Needed: the carriage that pushes a tagging gun's ejector rod, 200,000 a year. Datum: the axis of its drive pin; forward is toward the needle.

It runs 44 mm in straight rails, 6.2 mm apart in height and 8.3 mm apart in width. It may reach 13 mm ahead of the pin and 3.3 mm behind it.

The drive lever's eye, 3.6 mm thick and 6 mm in diameter, turns on the 3 mm pin, which is 7.4 mm long. At rest the lever's arm runs forward and down at 45 degrees; at the end it stands nearly upright.

The rod is 1.0 mm steel wire, on the pin's level. Its tail is flattened to 2.0 x 0.4 mm and ends 8.5 mm ahead of the pin. It must not come loose.

Cutting takes 10 N. A jam puts 94 N on the rod and 110 N on the pin. Greased, indoors.

The rod must stay central and never work loose, so I mould the slide over its flattened tail. Acetal runs well in greased plastic rails.

The slide is 8 mm wide, 5.9 mm high and 15.7 mm long, with 0.15 mm of play on each side. Two 2 mm cheeks hold the pin in 2.97 mm press holes and leave 4.0 mm between them for the lever.

Ahead of the lever, a bar 2.8 mm high joins the cheeks and encloses the rod's tail, with 1.5 mm of plastic behind it. The slide is open above and below this bar. At rest the sloping arm passes under it with about 0.5 mm to spare.

The cut's 10 N puts about 8.5 MPa on the plastic behind the tail's end and thinned faces. A 94 N jam puts about 80 MPa there; the plastic is enclosed, but this needs a jam test. The pin reaches 1.7 mm into each cheek, so its holes bear 110 / (3 x 3.4) = 11 MPa.

The gate is on the front face, away from the running sides.

The model, in FreeCAD:

```python
"""Ejector slide."""

import FreeCAD as App
import Part
from FreeCAD import Vector

PLAY = 0.2
PIN_D = 3
PRESS = 0.03
ARM = 1.8
EYE = 3
SLIDE_L = 12.5
SLIDE_HALF = 4
ROD_D, ROD_TAIL, ROD_FLAT = 1, -8.5, 2


def block(x0, x1, y0, y1, z0, z1):
    return Part.makeBox(x1 - x0, y1 - y0, z1 - z0, Vector(x0, y0, z0))


def make_rod():  # about the slide's pin
    neck = ROD_TAIL - ROD_FLAT - 1.2 * ROD_D
    rod = Part.makeCylinder(ROD_D / 2, SLIDE_L, Vector(neck, 0, 0), Vector(-1, 0, 0))

    circle = Part.Circle(Vector(neck, 0, 0), Vector(1, 0, 0), ROD_D / 2)
    circle.XAxis = Vector(0, 1, 0)
    x = ROD_TAIL - ROD_FLAT
    y, z = 1.96 * ROD_D / 2, 0.4 * ROD_D / 2
    rect = Part.makePolygon(
        [Vector(x, -y, -z), Vector(x, y, -z), Vector(x, y, z), Vector(x, -y, z), Vector(x, -y, -z)]
    )
    taper = Part.makeLoft([Part.Wire([circle.toShape()]), rect], True)

    # the hammered tail keys it in the slide
    flat = Part.Face(rect).extrude(Vector(ROD_FLAT, 0, 0))
    return rod.fuse(taper).fuse(flat)


gap = ARM + PLAY
slide = block(-SLIDE_L, EYE + 0.2, -SLIDE_HALF, SLIDE_HALF, -EYE + 0.05, EYE - 0.05)
edges = [e for e in slide.Edges if abs(e.tangentAt(e.FirstParameter).y) > 0.99]
slide = slide.makeFillet(0.5, edges)
slide = slide.cut(
    Part.makeCylinder(
        (PIN_D - PRESS) / 2, 2 * SLIDE_HALF + 2, Vector(0, -SLIDE_HALF - 1, 0), Vector(0, 1, 0)
    )
)
slide = slide.cut(block(ROD_TAIL + 1.5, 5, -gap, gap, -5, 5))
slide = slide.cut(block(-20, 0, -gap, gap, 1.4, 5))
slide = slide.cut(block(-20, 0, -gap, gap, -5, -1.4))
slide = slide.cut(make_rod()).removeSplitter()

result = slide
Part.show(result)
```
